This block shares 10 ml/s of buffer, at up to 1 bar, among twelve wells at 9 mm pitch and sucks them empty; it must blow empty and open for brushing. From the middle of its underside, with x towards the arm that carries it, y to the rear and z up, needles of 2.02 mm reach up to z 4 at x -1.4 (supply) and to z 12 at x 1.4 (suction), the arm's face stands at x 12.1 and holds the block by pins with M3 threads at y ±36, z 11, two hoses of 4 mm bore arrive from the other side, and a strip 11 x 76 x 1.5 mm with M3 screws at y ±31 lies flush in the top. Walls leave 85 mm each way along y, the complete head may rest on the wells with 2 N at most, someone may lean on it with 50 N, and 1,000 are needed a year.

Weight and wet passages decide this part. It is milled from acetal, which stands buffer and holds a press fit; at 24 x 32 x 128 mm less its bores it weighs about 1.2 N, which leaves 0.8 N for the fittings.

The two bores lie one above the other. The supply bore is only 3.5 mm, so that the flow sweeps air along. It sits at x -2.4, which leaves 1 mm of wall beside the suction needles' seats. The suction bore is 6.8 mm. Passages leave low in both bores, so air blows them empty.

Both bores are drilled from the two ends. The narrow one steps down to 3 mm after ten diameters, where a drill begins to wander. M8 threads at the ends take plugs that come out for brushing.

Needle seats are reamed to 2.00 mm, 0.02 tight, with a shoulder that sets the height without glue. The pin threads lie midway between needles.

CAD program (FreeCAD, mm):

```python
"""Wash head."""

import FreeCAD as App
import Part
from FreeCAD import Vector

THIN = 1.5
PITCH = 9
HEAD_W, HEAD_H, HEAD_END, HEAD_CHAMFER = 24, 32, 14.5, 1.5
STRIP, STRIP_PLAY, STRIP_SCREWS = (11, 76, 3.5), 0.4, [(0, -31), (0, 31)]
BORES = [(-2.4, 6.5, 3.5), (1.4, 18, 6.8)]  # x, z and diameter of supply and suction; liquid sweeps the air out of the narrow one
BORE_REACH, BORE_STEP = 10, 0.5  # a bore steps down where it is ten diameters deep
PORT_Y, BARB_M, PLUG_M, PLUG_DEPTH = [PITCH, -PITCH], 6, 8, 12
PORT_TAP, RING_SEAT = {BARB_M: 6.5, PLUG_M: 9.5}, (2.4, 0.8)  # the seat: wider than the thread, deep
DISPENSE = (0.6, 9)
SUCTION = (1, 29)
DISPENSE_AT, SUCTION_AT = (-1.4, -5), (1.4, -17)  # x and tip: the short needles stay above the wells
SEAT_D, PASSAGES = 2, (0.8, 1.6)  # each needle is pressed into a reamed seat, against the shoulder of its passage
SEAT_DRILL, SEAT_LEFT = 1.9, 0.5  # the reamer stops short of that shoulder
PIN_Y = (-36, 36)
PIN_Z = 11
THREAD_PITCH = {3: 0.5, 4: 0.7, 6: 1, 8: 1.25}
TAP_DRILL = {3: 2.5, 4: 3.3, 6: 5, 8: 6.8}
TAP_DEPTH = {"plastic": 8.5, "manifold": 7, "nut": 7.5, "arm": 9.5, "flag": 5.5, "belt": 5.5, "idler": 6.5, "support": 9, "strip": 5.5}


def channels(count):
    return [(k - (count - 1) / 2) * PITCH for k in range(count)]


def head_end(count):
    return channels(count)[-1] + HEAD_END


def holes(part, points, way, d, depth):
    """Cuts holes into the piece from the points, along way, to a depth."""
    return part.cut([Part.makeCylinder(d / 2, depth, p, way) for p in points])


def tapped(part, points, way, d, depth):
    """Cuts blind threads, drilled three pitches deeper."""
    part = holes(part, points, way, d, depth)
    return holes(part, points, way, TAP_DRILL[d], depth + 3 * THREAD_PITCH[d])


def ports(part, points, way, d):
    """Cuts the threads of ports, with a seat for an O-ring of 1 mm cord."""
    part = holes(part, points, way, d + RING_SEAT[0], RING_SEAT[1])
    return holes(part, points, way, d, PORT_TAP[d])


NEEDLES = list(zip(BORES, PORT_Y, (DISPENSE, SUCTION), (DISPENSE_AT, SUCTION_AT), PASSAGES))


def head_block(count):
    """Two plugged bores; each needle's passage leaves from the floor of its bore, so that the head blows empty."""
    w, end = HEAD_W / 2, head_end(count)
    corners = [(-w, 0), (w - HEAD_CHAMFER, 0), (w, HEAD_CHAMFER), (w, HEAD_H), (-w, HEAD_H), (-w, 0)]
    section = Part.Face(Part.makePolygon([Vector(x, -end, z) for x, z in corners]))
    part = section.extrude(Vector(0, 2 * end, 0))
    for (x, z, bore), y, (_, length), (row, tip), passage in NEEDLES:
        reach = PLUG_DEPTH + BORE_REACH * bore
        stepped = reach < end  # the wide bore runs through, as wide as the drill of its plugs
        core = bore - BORE_STEP if stepped else bore
        part = holes(part, [Vector(x, -end, z)], Vector(0, 1, 0), core, 2 * end)
        for side in (-1, 1):
            face, way = [Vector(x, side * end, z)], Vector(0, -side, 0)
            part = ports(part, face, way, PLUG_M)
            if stepped:
                part = holes(part, face, way, TAP_DRILL[PLUG_M], PLUG_DEPTH)
                part = holes(part, face, way, bore, reach)
        barb = [Vector(-w, y, z)]
        part = ports(part, barb, Vector(1, 0, 0), BARB_M)
        part = holes(part, barb, Vector(1, 0, 0), TAP_DRILL[BARB_M], x + w)
        for d, depth in ((SEAT_D, length + tip - SEAT_LEFT), (SEAT_DRILL, length + tip), (passage, z)):
            part = holes(part, [Vector(row, c, 0) for c in channels(count)], Vector(0, 0, 1), d, depth)
    return tapped(part, [Vector(w, y, PIN_Z) for y in PIN_Y], Vector(-1, 0, 0), 3, TAP_DEPTH["plastic"])


floor = HEAD_H - THIN
part = head_block(12)
length, width = STRIP[0] + STRIP_PLAY, STRIP[1] + STRIP_PLAY
pocket = Part.makeBox(length, width, THIN, Vector(-length / 2, -width / 2, floor))
pocket = pocket.makeFillet(STRIP[2], [e for e in pocket.Edges if abs(e.Length - THIN) < 1e-6])
part = part.cut(pocket)
part = tapped(part, [Vector(x, y, floor) for x, y in STRIP_SCREWS], Vector(0, 0, -1), 3, TAP_DEPTH["strip"])

result = part
Part.show(result)
```
